A plug is held in its cage by a spring tongue hooked on a fixed catch. This part lets a hand free it. In mm: x from the cage stop toward the nose, z up from the belly.
- Push the tongue (about 4 N) down past the catch, which is 0.65 high with its holding face at x 2.5.
- Grooves at y ±2.15, 1.7 wide, open below; their roofs rise at 19° from x 1.5, z 0.9 to x 4.8, z 2.04.
- Channel: z ±0.9, 12 wide, x −8.3 to −0.8, with a rear gate 6.9 wide.
- Two return springs, 1.2 inside, 6.7 long as fitted, bear on x −8.3 at y ±5.05.
- Cable boot: axis z 4.8, 6.2 across, narrowing from x −21 to 4.7 at x −47.5.
- Gripped 30 to 60 out from the stop; pull at most 12.5 N.
- Flush with the belly at rest. 400,000 a year.

One moulding in black PA6 can be slider, spring guide, flexing finger and handle, so nothing has to be joined.

Two prongs, 1.4 wide and 0.65 thick, lie 0.05 inside the belly. Each has a 19° cam on its back, 3.6 long, so it is still on its ramp after the 3 mm stroke. The tips then stand 0.90 proud, 0.25 past the catch. The root strain is about 1.1%, which nylon springs back from.

The slider is 1.6 thick in the 1.8 channel. Its 8.2 wide shoulders meet the gate after 3 mm, so a harder pull draws the plug and not the prongs. Pins 1 mm thick and 3 long carry the springs.

Behind the gate the tab thins to 1 mm, climbs past the boot, which runs through a window in it, and ends in a ring 13.6 wide. Its hole lies 35 to 45 mm out. Under pull it straightens like a strap until the ring meets the boot.

The ring's width suits a full row of ports. These can stand 14.25 mm apart, so rings 20 mm wide, with room for a finger, would overlap by 5.75 mm, and a finger in one could catch the next and free the wrong plug. At 13.6 mm, as wide as the arms beside the boot, the ring leaves 0.65 mm to its neighbour. Its hole is 9.1 mm wide, for a pinch instead of a finger.

The part in FreeCAD (millimetres):

```python
"""Pull tab."""

from math import atan2, radians, tan
import FreeCAD as App
import Part
from FreeCAD import Vector

HEAD = 9
FIT = 0.1
TAB_END, TAB_WIDTH, TAB_T, TAB_Z = -50.5, 13.6, 1, 8.3  # narrower than the ports' pitch of 14.25
TAB_RISE, TAB_BEND, TAB_ROOT_Y = (-16.5, -29.5), 5, 4.6
TAB_SIDE = [(-10, TAB_ROOT_Y), (-12, 3.5), (-17, 5), (-27, TAB_WIDTH / 2)]
TAB_WINDOW = [(-14, 0), (-17, 3.5), (-22, 4.6), (-28, 5), (-31, 0)]
EYE_X, EYE_LENGTH, EYE_WIDTH = -40, 9.5, 9.1
PRONG_Y, PRONG_WIDTH, PRONG_TIP = 2.15, 1.4, 5
STROKE, SLIDER_T, SLIDER_WIDTH, SLIDER_STEM = 3, 1.6, 8.2, 6.6
PRONG_ROOT, PRONG_Z, PRONG_T = -4.4, 0.05, 0.65
CAM_X, CAM_RUN, CAM_ANGLE = 1.2, 3.6, 19  # longer than the stroke; it pushes the cage's tongue 0.25 clear of the catch
FRONT_STOP = -0.8
REAR_STOP = -8.3
SPRING_LENGTH = 6.7
SPRING_Y = 5.05
SPIGOT_D, SPIGOT_LENGTH = 1, 3


def across(points, width, y=0):
    """A side profile (x, z), extruded about y."""
    outline = [Vector(x, y - width / 2, z) for x, z in points]
    return Part.Face(Part.makePolygon(outline + outline[:1])).extrude(Vector(0, width, 0))


def cam_z(x):
    """The back of a prong's cam."""
    return PRONG_Z + PRONG_T + (x - CAM_X) * tan(radians(CAM_ANGLE))


CREST_X = CAM_X + CAM_RUN

root, half, top = -HEAD - 2 * FIT, TAB_WIDTH / 2, SLIDER_T / 2

# Side view: up from under the boot and over it
mitre = TAB_T / 2 * tan(atan2(TAB_Z, TAB_RISE[0] - TAB_RISE[1]) / 2)
upper, lower = [
    [(-HEAD, s * TAB_T / 2), (TAB_RISE[0] + s * mitre, s * TAB_T / 2),
     (TAB_RISE[1] + s * mitre, TAB_Z + s * TAB_T / 2), (TAB_END - 1, TAB_Z + s * TAB_T / 2)]
    for s in (1, -1)
]
tab = across(upper + lower[::-1], 2 * TAB_WIDTH)
for (x, z), radius in [(upper[1], TAB_BEND), (lower[1], TAB_BEND + TAB_T),
                       (lower[2], TAB_BEND), (upper[2], TAB_BEND + TAB_T)]:
    corner = Vector(x, 0, z)
    bend = min(tab.Edges, key=lambda edge: edge.CenterOfMass.distanceToPoint(corner))
    tab = tab.makeFillet(radius, [bend])
tab = tab.fuse(across([(root - 4, -TAB_T / 2), (root - 1, -top), (root, -top), (root, top), (root - 1, top), (root - 4, TAB_T / 2)], TAB_WIDTH))

# Plan: flared root, two arms round a window, and the ring to pinch
base, height = -2 * TAB_Z, Vector(0, 0, 4 * TAB_Z)
arm = [(root, TAB_ROOT_Y), *TAB_SIDE, (TAB_END + half, half)]
left = [Vector(x, y, base) for x, y in arm]
right = [Vector(x, -y, base) for x, y in reversed(arm)]
eye = Part.Ellipse(Vector(EYE_X, 0, base), EYE_LENGTH / 2, EYE_WIDTH / 2)
eye = Part.Face(Part.Wire(eye.toShape())).extrude(height)
window = Part.BSplineCurve()
window.interpolate(
    Points=[Vector(x, y, base) for x, y in TAB_WINDOW + [(x, -y) for x, y in TAB_WINDOW[-2:0:-1]]],
    PeriodicFlag=True,
)
window = Part.Face(Part.Wire(window.toShape())).extrude(height)
outline = Part.Wire(
    Part.makePolygon(left).Edges
    + [Part.Arc(left[-1], Vector(TAB_END, 0, base), right[0]).toShape()]
    + Part.makePolygon(right + left[:1]).Edges
)
plan = Part.Face(outline).extrude(height)
corners = [
    edge for edge in plan.Edges
    if edge.BoundBox.ZLength > TAB_Z and TAB_END + half + 1 < edge.CenterOfMass.x < root - 0.5
]
plan = plan.makeFillet(1.5, corners).cut(eye).cut(window)
tab = tab.common(plan).removeSplitter()
tab = tab.makeFillet(0.3, [edge for edge in tab.Edges if len(edge.Vertexes) == 1])

# Slider: stem, stop shoulders, and two rails with the springs' lugs and guide pins
rail, lug = SLIDER_WIDTH / 2, REAR_STOP + SPRING_LENGTH
side = [(root, SLIDER_STEM / 2), (REAR_STOP + STROKE, SLIDER_STEM / 2), (REAR_STOP + STROKE, rail), (lug, rail), (lug, SPRING_Y + 0.7),
        (FRONT_STOP, SPRING_Y + 0.7), (FRONT_STOP, rail - 0.7), (PRONG_ROOT, rail - 0.7)]
outline = [Vector(x, y, -top) for x, y in [(x, -y) for x, y in side] + side[::-1]]
slider = Part.Face(Part.makePolygon(outline + outline[:1])).extrude(Vector(0, 0, SLIDER_T))
tab = tab.fuse(slider)
for y in (SPRING_Y, -SPRING_Y):
    pin = Part.makeCylinder(SPIGOT_D / 2, SPIGOT_LENGTH, Vector(lug - SPIGOT_LENGTH, y, 0), Vector(1, 0, 0))
    pin = pin.makeChamfer(0.2, [edge for edge in pin.Edges if edge.BoundBox.XMax < lug - SPIGOT_LENGTH / 2])
    tab = tab.fuse(pin)

# Prongs, each with a cam on its back
for y in (PRONG_Y, -PRONG_Y):
    tab = tab.fuse(across([(PRONG_ROOT, PRONG_Z), (PRONG_TIP, PRONG_Z), (PRONG_TIP, cam_z(CREST_X)), (CREST_X, cam_z(CREST_X)),
                           (CAM_X, cam_z(CAM_X)), (PRONG_ROOT, cam_z(CAM_X))], PRONG_WIDTH, y))

result = tab.removeSplitter()
Part.show(result)
```
